Each drive wheel of a 35 kg cleaning robot sits on its gearbox shaft. The gearbox can't take the wheel's side load, so two bearings must support the shaft just outside it. We need their housing, 6,000 a year.

Distances run outward from the outer face of the wheel arm, a 2.66 mm sheet, along the shaft.

- The gearbox is behind the sheet. Its 27.96 mm pilot comes through and ends at 2.4 mm. Four M5 threads lie on a 45 mm circle.
- Shaft: 12 mm.
- Bearings: sealed 6001 (12 × 28 × 8), starting at 2.4 and 18.4 mm.
- The turning hub starts at 29.5 mm. The wheel's rim surrounds all this, 129.8 mm across inside.
- Load: 515 N at the middle of the tyre, 29 mm out, shock included.

Carpet fibres get everywhere.

The outer bearing carries more than the wheel's load: 515 × 22.6/16 = 727 N. What matters is that both bearings and the gearbox shaft share one axis.

A single bore of 27.98 mm therefore runs from the mounting face inward. It centres on the gearbox's pilot and then holds both bearings. Face and bore are turned in one chucking, from 6061-T6 aluminium.

A 24 mm lip at the outer end keeps the bearings in, with 0.2 mm of play. The barrel is 35 mm across. M5 cap heads, 8.5 mm wide on the 45 mm circle, leave 36.5 mm between them, so it can hardly grow; its wall is 3.5 mm.

The flange is 56 mm across and 5 mm thick, and its screws clamp carrier, arm and gearbox together. The barrel ends at 28.5 mm, 1 mm short of the hub, which leaves fibres little room.

The model, in CadQuery:

```python
"""Bearing carrier."""

import cadquery as cq

CLEAR = {3: 3.4, 4: 4.5, 5: 5.5, 8: 8.5}
GEAR_D = 56
GEAR_BOLTS = (22.5, 45, 360, 4)  # radius, start, sweep, count
WHEEL_BEARING, BEARING_AT = (12, 28, 8, 17.1), (2.4, 18.4)  # 6001: bore, outside, width, inner ring
CARRIER_FLANGE, CARRIER_D, CARRIER_L, CARRIER_LIP, CARRIER_SEAT = 5, 35, 28.5, 24, WHEEL_BEARING[1] - 0.02  # seat N7
BEARING_END = BEARING_AT[1] + WHEEL_BEARING[2]
CARRIER_DEPTH = BEARING_END + 0.2

seat, lip, barrel, rim = CARRIER_SEAT / 2, CARRIER_LIP / 2, CARRIER_D / 2, GEAR_D / 2

# A profile of (radius, height)
profile = [
    (seat + 0.5, 0),
    (rim - 0.5, 0),
    (rim, 0.5),
    (rim, CARRIER_FLANGE),
    (barrel, CARRIER_FLANGE),
    (barrel, CARRIER_L - 0.5),
    (barrel - 0.5, CARRIER_L),
    (lip, CARRIER_L),
    (lip, CARRIER_DEPTH),
    (seat, CARRIER_DEPTH),
    (seat, 0.5),
]

carrier = cq.Workplane("XZ").polyline(profile).close().revolve(360, (0, 0), (0, 1))
bolts = cq.Workplane("XY").polarArray(*GEAR_BOLTS).circle(CLEAR[5] / 2).extrude(CARRIER_FLANGE)

result = carrier.cut(bolts)
```
